In the gearbox of a small toy's driven wheel, this gear takes the drive from one 9-tooth pinion and passes it to a 37-tooth gear, turning freely on a fixed 2 mm steel pin between two thrust faces 8.4 mm apart. All teeth are module 0.5 at 20 degrees, with pinions shifted out and wheels in by 0.4 module; the driving pinion's axis is 11.0 mm away and its teeth end 2.6 mm above the lower thrust face, while the driven gear's axis is 11.5 mm away and its teeth span 2.8 to 8.2 mm. The driven gear stalls at 0.15 N·m and turns at up to 213 rpm, in grease; 200,000 are needed a year.

The centre distances settle the teeth. 11.0 mm from a 9-tooth pinion calls for 35 teeth, and 11.5 mm from a 37-tooth gear calls for 9. I mould both in one piece of acetal, which runs well on steel and needs no pressed joint between them.

The large gear is 2.1 mm wide, so it clears the driven gear above it by 0.5 mm at mid-play. The pinion runs on to a total length of 8.0 mm, which leaves 0.4 mm of end play.

At stall the small teeth carry 0.15 / 0.00925 = 16 N over 5.4 mm. With a form factor of 0.3 that is about 20 MPa.

Nine teeth would be undercut without a shift. With a 0.9 module addendum they need 0.9 − 9 × sin² 20° / 2 = 0.37, so 0.4 is enough. The bore is 2.1 mm, which leaves 0.8 mm of wall under the tooth roots.

The model, in build123d:

```python
"""Second cluster gear, drawn upward from its underside, which lies 0.2 mm above the lower thrust face at mid-play.

The heights in SECOND_Z count from a level 4.1 mm below that thrust face.
"""

import math
from build123d import *

Z = Vector(0, 0, 1)
MODULE, PRESSURE, SHIFT, ADDENDUM, DEDENDUM, BACKLASH = 0.5, 20, 0.4, 0.9, 1.2, 0.1
PINION_TEETH, WHEEL_TEETH = 9, (33, 35, 37)  # 58.6 to 1
SECOND_Z = (4.3, 6.4, 12.3)
PIN_D = 2


def teeth(count):
    """An involute spur gear with a tooth on +x; pinions are shifted out and wheels in."""
    shift, angle = SHIFT if count == PINION_TEETH else -SHIFT, math.radians(PRESSURE)
    pitch = MODULE * count / 2
    base, tip, root = pitch * math.cos(angle), pitch + MODULE * (ADDENDUM + shift), pitch - MODULE * (DEDENDUM - shift)
    half = (math.pi / 2 + 2 * shift * math.tan(angle) - BACKLASH / MODULE / 2) / count + math.tan(angle) - angle
    start = max(base, root)

    def flank(r, k, side):
        roll = math.acos(min(base / r, 1))
        return Vector(r, 0).rotate(Axis.Z, 360 * k / count + side * math.degrees(half - math.tan(roll) + roll))

    edges = []
    for k in range(count):
        for side in (-1, 1):
            edges.append(Edge.make_three_point_arc(*(flank(r, k, side) for r in (start, (start + tip) / 2, tip))))
            if root < base:
                edges.append(Edge.make_line(flank(root, k, side), flank(base, k, side)))
        edges += [Edge.make_line(flank(tip, k, -1), flank(tip, k, 1)), Edge.make_line(flank(root, k, 1), flank(root, k + 1, -1))]
    return Face(Wire(edges))


count = WHEEL_TEETH[1]
z = SECOND_Z

with BuildPart() as gear:
    extrude(teeth(count), z[1] - z[0], dir=Z)
    extrude(teeth(PINION_TEETH), z[2] - z[0], dir=Z)
    Hole(PIN_D / 2 + 0.05)

result = gear.part
```
